A 60 mm mecanum wheel touches the floor only through nine rollers, set 40 degrees apart and leaning 45 degrees to the axle. Design the roller's soft surface.

- Roller axis: 24.5 mm from the wheel's axle at its nearest point, which is the roller's middle and the datum here.
- The floor contact must pass from one roller to the next without a bump; aim for 0.2 mm.
- It sits on a rigid acetal core: 6 mm across, narrowing to 5.75 mm at 12 mm from the middle, with a collar 7 mm across and 2 mm wide in the middle. Beyond 12 mm the core carries a thrust boss that must stay bare.
- Plastic walls at 12.6 mm either side.
- Load up to 15 N on one roller.
- Grip on smooth school floors without marking them.
- 144,000 a year, each joined to its core for good.

The wheel's radius sets the crown: 30 − 24.5 = 5.5 mm. The ends follow from the handover. At 20 degrees from a roller's middle the next one takes over, so the end has to reach the same 30 mm from the axle. With an end radius of 4.3 mm and a 0.5 mm edge rounding it reaches about 30.1 mm. The crown beside its moulding line stands at 24.5 + 5.45 = 29.95 mm and the highest point, some 17 degrees out, at 30.11 mm, so the wheel runs round within roughly 0.16 mm, inside the 0.2 mm aimed for. A plain cylinder would stand proud at its ends and bump.

The tread is 24 mm long and stops where the core's bosses begin.

TPE grips smooth floors and can be injected over the core, which saves assembling 144,000 pairs. It closes round the core's collar and is locked there without a bond. It is 2 mm thick over the collar.

The mould parts at the crown, the widest place, so both halves can draw off along the axis. That leaves a line 0.2 mm wide and 0.05 mm high.

The model, in CadQuery:

```python
"""Roller tread."""

import math
import cadquery as cq

CORE_DRAFT = 0.6
ROLLER_R = 5.5
ROLLER_END_R = 4.3
ROLLER_LENGTH = 24
ROLLER_EDGE_R = 0.5
ROLLER_SEAM = (0.2, 0.05)  # width and height of the line round the crown
CORE_D = 6
CORE_LENGTH = 24.8
CORE_BOSS_D = 3.6  # takes the end thrust
CORE_COLLAR = (7, 2)  # keys the tread


def tan(degrees):
    return math.tan(math.radians(degrees))


def turned(points):
    return cq.Workplane("XZ").polyline(points).close().revolve(360, (0, 0, 0), (0, 1, 0))


def core_outline():
    """The core's outside: a collar in the middle, a taper under the tread, and a thrust boss at each end."""
    r, half = CORE_COLLAR[0] / 2, CORE_COLLAR[1] / 2
    end = CORE_D / 2 - ROLLER_LENGTH / 2 * tan(CORE_DRAFT)
    side = [(r, half), (CORE_D / 2, half + r - CORE_D / 2), (end, ROLLER_LENGTH / 2), (CORE_BOSS_D / 2, ROLLER_LENGTH / 2), (CORE_BOSS_D / 2, CORE_LENGTH / 2)]
    return [*((x, -z) for x, z in side[::-1]), *side]


def roller_barrel():
    half, (wide, rise) = ROLLER_LENGTH / 2, ROLLER_SEAM
    profile = (
        cq.Sketch()
        .arc((ROLLER_END_R, -half), (ROLLER_R - rise, 0), (ROLLER_END_R, half))
        .segment((ROLLER_END_R, half), (0, half))
        .segment((0, half), (0, -half))
        .segment((0, -half), (ROLLER_END_R, -half))
        .assemble()
        .vertices(">X")
        .fillet(ROLLER_EDGE_R)
        .reset()
    )
    barrel = cq.Workplane("XZ").placeSketch(profile).revolve(360, (0, 0, 0), (0, 1, 0))
    seam = cq.Workplane("XY").circle(ROLLER_R).extrude(wide / 2, both=True)
    return barrel.union(seam)


core = turned([(0, -CORE_LENGTH / 2), *core_outline(), (0, CORE_LENGTH / 2)])
result = roller_barrel().cut(core)
```
